On a drone's spray boom, this part links the fixed middle tube, a landing leg and the folding outer boom. Datum: the upright fold axis; x outward, y rearward, z up from the tube's axis.

- The middle tube, 14 mm, comes from inboard and ends at x −52. One M3 bolt must cross it at x −72.
- Hinge plates lie at z ±10. They have 3.4 mm holes at (−72, 0) and at x −72, −57 and −23, y ±11, for through bolts.
- The outer boom stops against a flat at x −10, both spread and folded.
- A clamp on the leg touches at y −15. Its M4 thread, at x −37.2, z 0, takes 7 mm of an M4 x 30 screw.
- The outer boom bends the joint with up to 4 N m.
- Wet with chemicals; 300 a year.

All the neighbours meet in one small box, so I mill it from a 6061 block in four set-ups: 77 mm long, 30 mm wide and 20 mm high.

The height is the distance between the hinge plates. They take the 4 N m as a push and pull of about 180 N, and the block keeps them apart. From the inner end a 14.1 mm bore runs 35.5 mm deep, half a millimetre more than the tube needs. The bolt at x −72 passes through plates, block and tube, so the tube can neither turn nor slide. At 30 mm wide the outer bolts keep about 2 mm of metal to this bore and 2 mm to the sides.

The leg's screw crosses from the rear. Its head sinks 7 mm into an 8 mm counterbore, which lets a 30 mm screw reach 7 mm into the clamp. The outer end is left square and flat, since it is the stop for both positions of the boom.

CAD program (CadQuery, mm):

```python
"""Boom block. Origin on the fold's axis, level with the middle tube's axis."""

import math
import cadquery as cq

CLEAR = {3: 3.4, 4: 4.5, 6: 6.5}
LEAD_IN = 0.5
LEG_SPLAY = 11
SKID_X = 231
SLEEVE_FOAM_D = 35
SKID_Z = SLEEVE_FOAM_D / 2
BOOM_BORE = 14.1
BOOM_Z = 178
BOOM_BLOCK_X, BOOM_BLOCK_W, BOOM_BLOCK_H, CENTRE_TUBE_L = 150, 30, 20, 370
LEG_CLAMP_X = SKID_X - (BOOM_Z - SKID_Z) * math.tan(math.radians(LEG_SPLAY))
BOOM_PIVOT = 237
BOOM_SOCKET_W = 20
BOOM_BLOCK_END = BOOM_PIVOT - BOOM_SOCKET_W / 2
BOOM_TUBE_BOLT, BOOM_BOLT_ROW, CLAMP_BOLT_SINK_D, CLAMP_BOLT_SINK = 165, 11, 8, 7
BOOM_BOLTS = [(x, s * BOOM_BOLT_ROW) for x in (BOOM_TUBE_BOLT, 180, 214) for s in (-1, 1)]

BOOM_PLATE_BOLTS = [(x - BOOM_PIVOT, y) for x, y in [(BOOM_TUBE_BOLT, 0), *BOOM_BOLTS]]

block = (
    cq.Workplane("XY", origin=(BOOM_BLOCK_X - BOOM_PIVOT, 0, 0))
    .box(BOOM_BLOCK_END - BOOM_BLOCK_X, BOOM_BLOCK_W, BOOM_BLOCK_H, centered=(False, True, True))
    .edges("|Z")
    .fillet(1)
)
block = (
    block.faces("<X")
    .workplane(origin=(0, 0, 0))
    .hole(BOOM_BORE, CENTRE_TUBE_L / 2 - BOOM_BLOCK_X + 0.5)
    .faces("<X")
    .edges("%CIRCLE")
    .chamfer(LEAD_IN)
)
block = (
    block.faces(">Z")
    .workplane(origin=(0, 0, 0))
    .pushPoints(BOOM_PLATE_BOLTS)
    .hole(CLEAR[3])
)
block = (
    block.faces(">Y")
    .workplane(origin=(LEG_CLAMP_X - BOOM_PIVOT, 0, 0))
    .cboreHole(CLEAR[4], CLAMP_BOLT_SINK_D, CLAMP_BOLT_SINK)
)

result = block
```
